Meal for pigs is metered by counting the turns of a feed screw. The screw's thread is built up on a round core from equal pieces; this is one of them.

- Core: 25 mm outside diameter.
- Trough: 54 mm inside radius about the same axis. Leave at least 3 mm of radial room, so that the welded screw can't rub.
- Right-hand thread, 80 mm pitch, 13 pieces in a row over 6.5 turns. Each must join the next end to end.
- Peak torque on a screw is 26 N m. Without friction that is a thrust of 2040 N, or 157 N a piece.
- Dry, mildly abrasive meal; damp air with ammonia; food contact.
- Two screws in each machine, so 3120 pieces a year.

At 3120 a year a small press tool pays its way. A ring segment is laser-cut from 2 mm stainless 304, pressed to the helix in one stroke and trimmed.

Each piece is half a turn. Thirteen of them make the 6.5 turns, and half a turn can be slipped onto the core from the side. It spans 178° rather than 180°, which leaves a root gap for the butt weld to the next piece. The inner edge is at 12.6 mm radius, 0.1 mm off the core, and the outer edge at 50 mm, 4 mm from the trough.

The 157 N acts about 22 mm out from the root, which is 56 mm long along the helix: 157 × 22 / (56 × 2² / 6) = 93 MPa, well below the yield of 304. A stone that puts the whole thrust on one piece would bend it.

The part in FreeCAD (millimetres):

```python
"""Screw flight. Half a turn of a right-hand helix."""

import math
import FreeCAD as App
import Part
from FreeCAD import Vector

SCREW_D = 100
SCREW_PITCH = 80
FLIGHT_T = 2
FLIGHT_ARC = 178  # a half turn, less the root gap of its butt weld
CORE_D = 25


def flight_face(side, radii):
    """Half section of one face of the flight; it is steepest at the core."""
    return [
        Vector(r, 0, side * FLIGHT_T / 2 * math.hypot(1, SCREW_PITCH / (2 * math.pi * r)))
        for r in radii
    ]


def spline(points):
    curve = Part.BSplineCurve()
    curve.interpolate(points)
    return curve.toShape()


radii = (CORE_D / 2 + 0.1, 17, 24, 35, SCREW_D / 2)
upper, lower = flight_face(1, radii), flight_face(-1, radii)

path = Part.Wire(Part.makeHelix(SCREW_PITCH, SCREW_PITCH * FLIGHT_ARC / 360, SCREW_D / 4).Edges)
profile = Part.Wire([
    spline(upper),
    Part.LineSegment(upper[-1], lower[-1]).toShape(),
    spline(lower),
    Part.LineSegment(lower[0], upper[0]).toShape(),
])
flight = path.makePipeShell([profile], True, True)

result = flight
Part.show(result)
```
